Under each of a drone's four motors a cast housing needs a lower half, 4,000 a year, that closes it and clamps it to the arm. From the rotor's axis and the arm's axis: the arm is a 40 mm tube that comes in level and ends 44 mm short of the rotor's axis; the housing's round rim is 110 mm across; its M4 threads lie 56 and 94 mm toward the arm, 29.5 mm either side; and a soft socket for the spray nozzles, 54 mm across with three screws on a 42 mm circle, seats 68 mm below the arm's axis. The rotor lifts with up to 230 N, a controller inside reaches 9 mm below the arm's axis and has a status light to be seen from below on the outer side, and rain and wash water get in.

Rotor lift tries to tip the pod on the tube, and this half takes it: 230 x 94 / 38 = 570 N at the two screws nearer the rotor, 285 N each. Glass-filled nylon carries that if the screws don't crush it, so each has a boss of the clamp's full 32 mm depth.

The rest of the clamp is hollowed to thin walls, leaving four saddles for the tube. The edge stays 0.7 mm below the tube's axis, so the screws grip the tube before the halves meet.

The cup has 2.2 mm walls and tapers from 110 mm at the rim to a 62 mm foot, wide enough for the nozzle socket. Three bosses inside take its screws.

A window in the sloping outer side takes a lens from inside. It narrows outward, but through the wall that makes only 3.7 x tan 1° = 0.06 mm a side, less than the 0.1 mm glue gap round the lens, so glue alone keeps the lens from falling out. Five 4 mm holes let the water out: two in the cup, and one through the floor of each of the clamp's three pockets. The saddles shut the pockets off from each other, so a hole in the middle one alone would leave water standing in the other two. The hole next to the cup sits 20 mm to one side, because midway across, that pocket's floor is only 2.3 mm wide. The window draws with the mould's core, so the base is injection moulded without slides.

The part in CadQuery (millimetres):

```python
"""Pod base. Drawn upside down: Z runs down the rotor's axis from the arm's axis, and the arm comes in from -X."""

import math
import cadquery as cq

ARM_D = 40
WALL = 2.6
DRAFT = 1
WEEP_D = 4
POD_R = 55
POD_WALL = 2.2
POD_GAP = 0.7
NECK_X = -100
POD_FLANGE = 36
POD_SCREWS = [(x, y) for x in (-94, -56) for y in (-29.5, 29.5)]
POD_LOCATOR_X = -78
BASE_KNEE, BASE_DEPTH, BASE_FOOT = 38, 68, 31
BASE_NECK, BASE_BOSS = 32, 9  # the base's half of the tube clamp, and the boss round each of its screws
BASE_CORES = [(-48.8, y) for y in (-30.8, 30.8)]  # hollow the corners between bosses and cup
POD_DRAINS = [(-94.5, 0), (POD_LOCATOR_X, 0), (-55, 20), (0, -29.5), (0, 29.5)]  # one in each of the clamp's three pockets, two beside the nozzle socket
STALK_PCD = 42


def polar(r, degrees):
    return r * math.cos(math.radians(degrees)), r * math.sin(math.radians(degrees))


def circle_of(r, count, start=0):
    return [polar(r, start + 360 * k / count) for k in range(count)]


def level(z):
    return cq.Workplane("XY", origin=(0, 0, z))


def cones(d_start, d_end, start, end, centres):
    """Upright bosses or cored holes with their draft."""
    cone = cq.Solid.makeCone(d_start / 2, d_end / 2, end - start)
    return level(start).pushPoints(centres).eachpoint(lambda loc: cone.moved(loc), True)


def spun(profile):
    """A profile of (radius, z) revolved about Z."""
    return cq.Workplane("XZ").polyline(profile).close().revolve(360, (0, 0), (0, 1))


def inside_corners(piece):
    """The edges along which two faces meet at an inside angle."""
    solid = piece.val()

    def is_inside_corner(edge):
        faces = edge.ancestors(solid, "Face").Faces()
        if len(faces) != 2:
            return False
        middle = edge.positionAt(0.5)
        a, b = [face.normalAt(middle) for face in faces]
        # a small step out of one face and into the other stays in the material only at an inside corner
        return a.cross(b).Length > 0.2 and solid.isInside(middle + (a - b) * 0.01)

    return piece.edges().filter(is_inside_corner)


def pod_flange(start, end, taper=0):
    outline = cq.Sketch().rect(-NECK_X - 30, 2 * POD_FLANGE).vertices().fillet(6)
    return (
        cq.Workplane("XY", origin=(NECK_X / 2 - 15, 0, start))
        .placeSketch(outline)
        .extrude(end - start, taper=taper)
    )


def base_profile(inset=0):
    return [(0, POD_GAP), (POD_R - inset, POD_GAP), (POD_R - 1.5 - inset, BASE_KNEE - inset / 3), (BASE_FOOT - inset / 2, BASE_DEPTH - inset), (0, BASE_DEPTH - inset)]


def beacon_window():
    """Narrows toward the outside, so that it draws with the core; the lens is glued in."""
    points = [(33, -7), (45, -21), (50, -7), (50, 7), (45, 21), (33, 7), (33, -7)]
    window = cq.Sketch().polygon(points).vertices().fillet(2)
    return level(BASE_KNEE - 4).placeSketch(window).extrude(BASE_DEPTH - BASE_KNEE + 4, taper=DRAFT)


STALK_SCREWS = circle_of(STALK_PCD / 2, 3, 60)


def base_pockets():
    """Leave a boss of the neck's full depth round each screw, and four saddles for the tube: the end wall, two ribs and the cup's wall."""
    pockets = (
        cq.Sketch()
        .push([(NECK_X / 2, 0)])
        .rect(-NECK_X - 2 * WALL, 2 * (POD_FLANGE - POD_WALL))
        .reset()
        .circle(POD_R, mode="s")
    )
    for x, y in POD_SCREWS:
        inward, out = math.copysign(1, POD_LOCATOR_X - x), math.copysign(1, y)
        pockets = (
            pockets.push([(x + inward * (BASE_BOSS - POD_WALL) / 2, 0)])
            .rect(POD_WALL, 2 * POD_FLANGE, mode="s")
            .reset()
            .push([(x - inward * BASE_BOSS / 2, y + out * BASE_BOSS / 2)])
            .rect(2 * BASE_BOSS, 2 * BASE_BOSS, mode="s")
            .reset()
        )
    return pockets.clean().vertices().fillet(1.8)


part = (
    spun(base_profile())
    .union(pod_flange(POD_GAP, BASE_NECK, DRAFT))
    .cut(spun(base_profile(POD_WALL)))
    .cut(level(POD_GAP).placeSketch(base_pockets()).extrude(BASE_NECK - WALL - POD_GAP, taper=DRAFT))
    .cut(cones(5.6, 4.8, POD_GAP, BASE_NECK - WALL, BASE_CORES))
    .union(cones(6, 6.4, BASE_DEPTH - 13, BASE_DEPTH - 1, STALK_SCREWS))
    .cut(cq.Workplane("YZ", origin=(NECK_X - 1, 0, 0)).circle(ARM_D / 2).extrude(-POD_R + 12 - (NECK_X - 1)))
)
part = inside_corners(part).fillet(POD_WALL / 2)
part = (
    part.cut(beacon_window())
    .cut(cones(2.3, 2.5, BASE_DEPTH - 11, BASE_DEPTH, STALK_SCREWS))
    .cut(cones(5.1, 4.5, POD_GAP, BASE_NECK, POD_SCREWS))
    .cut(level(0).pushPoints(POD_DRAINS).circle(WEEP_D / 2).extrude(BASE_DEPTH))
)

result = part
```
